A spring unit pulls on the arm of a robot through a spherical bearing, and this pin carries that bearing out from a lug on the arm. From the lug's face, the lug has a 50 mm H7 bore 30 mm deep with an M16 thread going on behind it, a loose spacer fills 0 to 16.5 mm outside, the bearing's 50 mm bore lies from 16.5 to 51.5 mm, and a cap closes the space at 65 mm with 68 mm clear inside. The pull is 8.5 to 24 kN across the pin, and its direction round the pin changes widely on every robot cycle; 400 pins are made a year.

The pin is a cantilever. 24 kN acts at the bearing's middle, 34 mm from the lug, which gives 816 N·m at the face. On the 50 mm section with its 17.5 mm hole that is about 68 MPa. The load comes back every cycle, so I turn it from quenched and tempered 42CrMo4.

One ground diameter, 49.97 mm js5, fits both the lug and the bearing, so the two seats are in line. It goes 29 mm into the 30 mm bore. The last millimetre stays free, so the screw clamps the bearing and spacer and the pin never bottoms.

A 57 mm head, 4 mm thick, holds the bearing's inner ring. The M16 screw's head sinks 19.5 mm into it, beyond the highly bent section, and stays clear of the cap.

The part in CadQuery (millimetres):

```python
"""Eye pin."""

import cadquery as cq

CLEAR = {3: 3.4, 4: 4.5, 5: 5.5, 6: 6.6, 8: 9, 10: 11, 12: 13.5, 16: 17.5, 20: 22, 24: 25}
CAP_HEAD = {3: (5.5, 2.5), 4: (7, 3), 5: (8.5, 4), 6: (10, 5), 8: (13, 6), 10: (16, 8), 12: (18, 10), 16: (24, 14), 20: (30, 17)}  # ISO 4762: head, key
JOURNAL = 0.03  # a ground journal is so much under its bearing's bore
BORE, WIDTH, PILOT, M = 50, 20, 30, 16  # 32010 X
EYE_GAP = 5
EYE_LIP = 9
CAP_SPIGOT = 3
PIN_HEAD = 4
SET_RING = 6

SET_WIDTH = 2 * WIDTH + SET_RING
EYE_WIDTH = EYE_LIP + SET_WIDTH + CAP_SPIGOT

BALANCER_W = 135
LUG_W = BALANCER_W - EYE_WIDTH / 2 - EYE_GAP
EYE_BALL_WIDTH = 35

RING_D, SUNK = 57, 19.5
EYE_PIN_TOP = BALANCER_W - LUG_W + EYE_BALL_WIDTH / 2

journal = (
    cq.Workplane("XY", origin=(0, 0, 1 - PILOT))
    .circle((BORE - JOURNAL) / 2)
    .extrude(EYE_PIN_TOP + PILOT - 1)
    .faces("<Z")
    .edges()
    .chamfer(1)
)
head = (
    cq.Workplane("XY", origin=(0, 0, EYE_PIN_TOP))
    .circle(RING_D / 2)
    .extrude(PIN_HEAD)
    .faces(">Z")
    .edges()
    .chamfer(0.5)
)

result = (
    journal.union(head)
    .faces(">Z")
    .workplane(origin=(0, 0, 0))
    .cboreHole(CLEAR[M], CAP_HEAD[M][0] + 2, SUNK)
)
```
